Upright web of a small AGV's welded frame, one on each side. The same piece must serve left and right; 600 a year, indoors. Coordinates (x, z) run rearward from the drive axle and up from the floor, in mm.

- Stands on the base at z 46.35. Cross plates meet it at x −257 and up to x 195.5.
- Holds fixed 25 mm shafts at (−215, 130) and (103, 130), about 3.5 kN each, and a pivot pin at (135, 85), 9.1 kN upward. The shaft at x 103 has a locking flat on top; the one at x −215 is locked by a keeper on two M6 screws at (−215 ± 16, 109.4).
- A gearmotor, 62 square about (0, 85) with plugs up to z 127, slides through sideways. Its square end stays in the plate and swings about the pivot pin, 4° up or 2° down at most.
- For service a 60 mm square motor at (−105, 116), plugs up to z 157, backs into the plate and tips its tail down.
- A guide bolts on with M6 at (−125 ± 22, 180 ± 11) and 6 mm dowels at (−125 ± 22, 180).
- Rubber pads, 25 high with M6 studs, at x ±50, lie just under a carrier at z 257.
- Cables pass through a grommet in a 20 mm hole at (−201, 80).

The brief asks for accurate holes in a large flat web, so I laser-cut it from 12.7 mm S355. The pivot pin's 9.1 kN on 25 × 11.7 mm of seat is 31 MPa. Welding will move the plate, so the three shaft seats are reamed in line afterwards; 0.5 mm lead-ins help the shafts in. The guide's dowel holes, 5.97 mm, take a press fit that the laser cannot hold, so they are drilled and reamed in the same setting.

The lower edge opens into an arch 84 wide up to z 138, which clears the gearmotor by 11 mm on each side and its plugs by 11 above. Swung up by its 4°, the gearmotor's square end keeps 8 mm at the sides and 10 above. A window 72 × 98 takes the other motor's tail; it reaches down to z 62, 24 mm below the motor, for the tipping.

The top rises to z 231.5 only under and between the pads, which leaves them about half a millimetre under the carrier. A ledge at z 200 backs the guide. A tapped hole runs down from the shoulder to the flat on the shaft at x 103. The guide's threads go right through, so one piece fits both sides. Another rounded window, 84 × 42, lies over the arch.

CAD program (build123d, mm):

```python
"""Side plate, drawn flat: x is the brief's x, y is the brief's z, and the thickness runs along z from 0."""

from math import cos, radians, sin
from build123d import *

T6 = 6.35
T10 = 9.53
T13 = 12.7
PITCH = {3: 0.5, 4: 0.7, 5: 0.8, 6: 1, 8: 1.25, 10: 1.5, 12: 1.5, 19: 1, 22: 1}
LEAD = 0.5  # lead-in chamfer
SIDES = (-1, 1)


def grid(dx, dy, x=0, y=0):
    return [(x + i * dx, y + j * dy) for i in SIDES for j in SIDES]


def polar(r, angle, centre=(0, 0)):
    return centre[0] + r * cos(radians(angle)), centre[1] + r * sin(radians(angle))


WHEEL_D = 170
PIVOT = (135, WHEEL_D / 2)
SHAFT_D = 25
KEEPER_DEPTH = 3
KEEPER_W = 22
KEEPER_PITCH = 32
SHAFT_SEAT = SHAFT_D + 0.03
BASE_Z = 40
FRONT_X = -257
REAR_X = 186
SHOULDER_Z = 162
HORN_Z = 231.5
REST_X = 50
MOTOR_WINDOW, MOTOR_WINDOW_Z = (72, 98, 10), 111
FLOOR = BASE_Z + T6
THROW = 30
ROD_L = 98
LEVER_L = 60
LIFT_X = 159
FRONT_SHAFT_X = -215
SHAFT_Z = 130
DRIVE_ANGLE = 25
LEVER_SWING = 60
GUIDE_X = -125
GUIDE_H = 40
GUIDE_TOP = 200
GUIDE_PITCH = 44
DOWEL_SEAT = 5.97
FRONT_SHAFT = (FRONT_SHAFT_X, SHAFT_Z)
REAR_SHAFT = (FRONT_SHAFT_X + 2 * LIFT_X, SHAFT_Z)
SHAFTS = (FRONT_SHAFT, REAR_SHAFT)
CRANK_ANGLE = DRIVE_ANGLE + LEVER_SWING / 2 - 90  # bottom dead centre
ROD_PIN = polar(LEVER_L, DRIVE_ANGLE, FRONT_SHAFT)
BIG_PIN = polar(ROD_L, CRANK_ANGLE, ROD_PIN)
CRANK_AT = polar(-THROW, CRANK_ANGLE, BIG_PIN)
GUIDE_Z = GUIDE_TOP - GUIDE_H / 2
GUIDE_SCREWS, GUIDE_DOWELS = grid(GUIDE_PITCH / 2, GUIDE_PITCH / 4), [(s * GUIDE_PITCH / 2, 0) for s in SIDES]
SIDE_WAY = (-201, 80)
WAY_D = 20
KEEPER_RISE = SHAFT_D / 2 - KEEPER_DEPTH + 0.1 + KEEPER_W / 2
KEEPER_HOLES = [(s * KEEPER_PITCH / 2, -KEEPER_RISE) for s in SIDES]
SIDE_TAPS = [*((GUIDE_X + x, GUIDE_Z + z) for x, z in GUIDE_SCREWS), *((FRONT_SHAFT_X + x, SHAFT_Z + z) for x, z in KEEPER_HOLES)]
SIDE_DOWELS = [(GUIDE_X + x, GUIDE_Z + z) for x, z in GUIDE_DOWELS]
TAP_DEPTH = {3: 6, 5: 12, 6: 14, 8: 18, 10: 18}  # full thread in blind holes; the drill goes three pitches further


def outline(points, radius=0):
    """A polygon with rounded corners; a third number on a point is its own radius."""
    with BuildSketch(mode=Mode.PRIVATE) as sketch:
        with BuildLine():
            Polyline(*(p[:2] for p in points), close=True)
        make_face()
        for p in points:
            if r := (p[2] if len(p) > 2 else radius):
                fillet(sketch.vertices().sort_by_distance((*p[:2], 0))[0], r)
    face = sketch.face()
    return face if face.normal_at().Z > 0 else -face


def circles(d, points):
    with BuildSketch(mode=Mode.PRIVATE) as sketch:
        with Locations(*points):
            Circle(d / 2)
    return sketch.sketch


def turned(profile):
    """A solid of revolution about z from points (radius, z)."""
    with BuildPart(mode=Mode.PRIVATE) as part:
        with BuildSketch(Plane.XZ):
            add(outline(profile))
        revolve(axis=Axis.Z)
    return part.part


def tapped(d, depth, at, way):
    """The room of a blind tapped hole: thread, run-out at the core size, and the drill's point."""
    core, end = (d - PITCH[d]) / 2, depth + 3 * PITCH[d]
    return facing(at, way) * turned([(0, 0), (d / 2, 0), (d / 2, depth), (core, depth), (core, end), (0, end + 0.6 * core)])


def seats(d, points, t):
    """The rooms of reamed holes through a plate, with a lead-in on each face."""
    seat = turned([(0, 0), (d / 2 + LEAD, 0), (d / 2, LEAD), (d / 2, t - LEAD), (d / 2 + LEAD, t), (0, t)])
    return [Pos(x, y) * seat for x, y in points]


def facing(at, way, x_dir=None):
    """The place whose z axis points along way."""
    return Location(Plane(origin=at, x_dir=x_dir or ((0, 1, 0) if abs(way[0]) > 0.9 else (1, 0, 0)), z_dir=way))


back = REAR_X + T10
with BuildPart() as plate:
    with BuildSketch():
        add(outline([(FRONT_X, FLOOR, 0), (-42, FLOOR, 0), (-42, 138), (42, 138), (42, FLOOR, 0), (back, FLOOR, 0), (back, SHOULDER_Z, 0), (80, SHOULDER_Z),
                     (72, HORN_Z), (-72, HORN_Z),
                     (-85, GUIDE_TOP), (-170, GUIDE_TOP), (-195, SHOULDER_Z), (FRONT_X, SHOULDER_Z)], 10))
        with Locations((0, 184)):
            RectangleRounded(84, 42, 14, mode=Mode.SUBTRACT)
        with Locations((CRANK_AT[0], MOTOR_WINDOW_Z)):  # the lift motor draws back into it, off its reducer
            RectangleRounded(*MOTOR_WINDOW, mode=Mode.SUBTRACT)
        add(circles(WAY_D, [SIDE_WAY]), mode=Mode.SUBTRACT)
        add(circles(6, SIDE_TAPS), mode=Mode.SUBTRACT)
        add(circles(DOWEL_SEAT, SIDE_DOWELS), mode=Mode.SUBTRACT)
    extrude(amount=T13)
    add(seats(SHAFT_SEAT, [*SHAFTS, PIVOT], T13), mode=Mode.SUBTRACT)
    for s in SIDES:  # rest pads
        add(tapped(6, TAP_DEPTH[6], (s * REST_X, HORN_Z, T13 / 2), (0, -1, 0)), mode=Mode.SUBTRACT)
    with Locations(facing((REAR_SHAFT[0], SHOULDER_Z, T13 / 2), (0, 1, 0))):  # set screw of the rear axle
        Hole(3, SHOULDER_Z - SHAFT_Z)

result = plate.part
```
